We need the screen that closes off half the width between a transformer room and the low-voltage room of an outdoor substation. It also lets the 400 V cables through.

Measure from the floor's top and from the screen's own middle. The side wall's inner face is 549 mm to one side; the next screen starts 549 mm to the other. Wall, floor and next screen are steel. The walls end 1926 mm up; a roof rafter runs 2 mm above that and does not rest on the screen.

Four cables of 11 mm and one of 7 mm cross on the middle line, 1696 mm up, in a bought grommet for a 110 mm hole. That grommet is sold for plate of 2 or 4 mm. The air is outdoor air, damp and down to -45 °C. Quantity: 120 a year.

The screen carries no roof load. What it needs is stiffness against drumming and edges that can be welded. So I take 2 mm S235, the thinner of the two plates that the grommet fits, and fold both upright edges back by 50 mm. The flanges stiffen the tall sheet and give broad faces to weld to the wall and to the next screen.

The panel is 1098 wide and 1926 high, and stands from the floor to the top of the walls. Top and bottom stay plain.

Laser cutting makes the outline and the 110 mm hole in one setting, and two bends finish it; 120 a year would not repay a press tool. It is powder coated after welding, so the seams are covered too.

CAD program (OpenSCAD, mm):

```openscad
// Cable partition.

$fn = 96;

MODULE_W = 2200;
HALF_W = MODULE_W / 2;
SKIN = 2;
WALL_D = 50;
INNER_W = HALF_W - SKIN;  // from the module's middle to the inside of its skin
BASE_H = 100;
FLOOR_T = 4;
FLOOR_Z = BASE_H + FLOOR_T;
WALL_TOP = 2030;
WALL_H = WALL_TOP - FLOOR_Z;
CABLE_HOLE_D = 110;
LV_INLET_Z = 1800;
BEND_R = SKIN;  // inside radius of the bends
eps = 0.01;

// A rectangle standing on y = 0, with its two lower corners rounded.
module trough(width, depth, radius) {
    hull() {
        for (side = [-1, 1])
            translate([side * (width / 2 - radius), radius])
                circle(r = radius);
        translate([-width / 2, radius])
            square([width, depth - radius]);
    }
}

module wall_skin(length) {
    linear_extrude(height = WALL_H)
        difference() {
            trough(length, WALL_D, BEND_R + SKIN);
            translate([0, SKIN])
                trough(length - 2 * SKIN, WALL_D - SKIN + eps, BEND_R);
        }
}

// Holes of diameter d go through the skin at the [x, z] centres.
module wall_panel(length, d, centres) {
    difference() {
        wall_skin(length);
        for (c = centres)
            translate([c[0], -eps, c[1]])
                rotate([-90, 0, 0])
                    cylinder(d = d, h = SKIN + 2 * eps);
    }
}

wall_panel(INNER_W, CABLE_HOLE_D, [[0, LV_INLET_Z - FLOOR_Z]]);
```
